Two cable sockets need a fixed place on the base of a vibration isolator. Two brackets a year are needed.

- Mounting: the vertical side of a 25.4 mm square beam, with two M3 threads on its centre line, 10 mm apart along the beam. The bracket must not stand above or below the beam.
- Sockets: one M12 × 1 with a Ø15 flange, one M18 × 1 with a Ø21 flange. Both face along the beam, and reach back 17 mm from their panel's front.
- Their plugs are Ø13 and Ø19 and are pulled out by hand, so fingers need some room between them.
- Leads enter the sockets from behind, along the beam.
- The M3 screws must stay within reach of a key with the sockets fitted.
- Indoors. Loads: plugging and unplugging by hand.

A panel square to the beam plus a foot along it make an angle section, so a slice of 50 × 40 × 4 mm extruded 6063 does the job with saw cuts and holes. The slice is 23 mm high: within the 25.4 mm beam, and 1 mm more than the large flange on each side.

The 50 mm leg is the panel. The small socket sits 18 mm from the beam's face and the large one 38.5 mm. That leaves 2.5 mm between the flanges and 4.5 mm between the plugs, and the large flange ends 1 mm inside the edge. Both sockets screw straight into the 4 mm leg, which gives four turns of thread and needs no nuts.

The 40 mm foot lies on the beam. Its two Ø3.4 holes are 25 and 35 mm from the panel's front. The sockets reach back about 17 mm, so the screw heads stay clear of them.

The model, in CadQuery:

```python
"""Socket bracket."""

import cadquery as cq

CLEAR = {3: 3.4, 5: 5.5, 8: 9}
SADDLE_SCREW = 3
SADDLE_SPAN = 10
BRACKET_FOOT, BRACKET_OUT, BRACKET_T, BRACKET_H, BRACKET_SCREWS_AT = 40, 50, 4, 23, 30  # angle 50 x 40 x 4
LOOM_THREADS = (12, 18)
LOOM_OUTS = (18, 38.5)

bracket = (
    cq.Workplane("XY")
    .polyline([
        (0, 0),
        (BRACKET_FOOT, 0),
        (BRACKET_FOOT, BRACKET_T),
        (BRACKET_T, BRACKET_T),
        (BRACKET_T, BRACKET_OUT),
        (0, BRACKET_OUT),
    ])
    .close()
    .extrude(BRACKET_H / 2, both=True)
    .copyWorkplane(cq.Workplane("XZ"))
    .center(BRACKET_SCREWS_AT, 0)
    .rarray(SADDLE_SPAN, 1, 2, 1)
    .circle(CLEAR[SADDLE_SCREW] / 2)
    .cutThruAll()
)
for d, out in zip(LOOM_THREADS, LOOM_OUTS):
    bracket = (
        bracket.copyWorkplane(cq.Workplane("YZ"))
        .moveTo(out, 0)
        .circle(d / 2)
        .cutThruAll()
    )

result = bracket
```
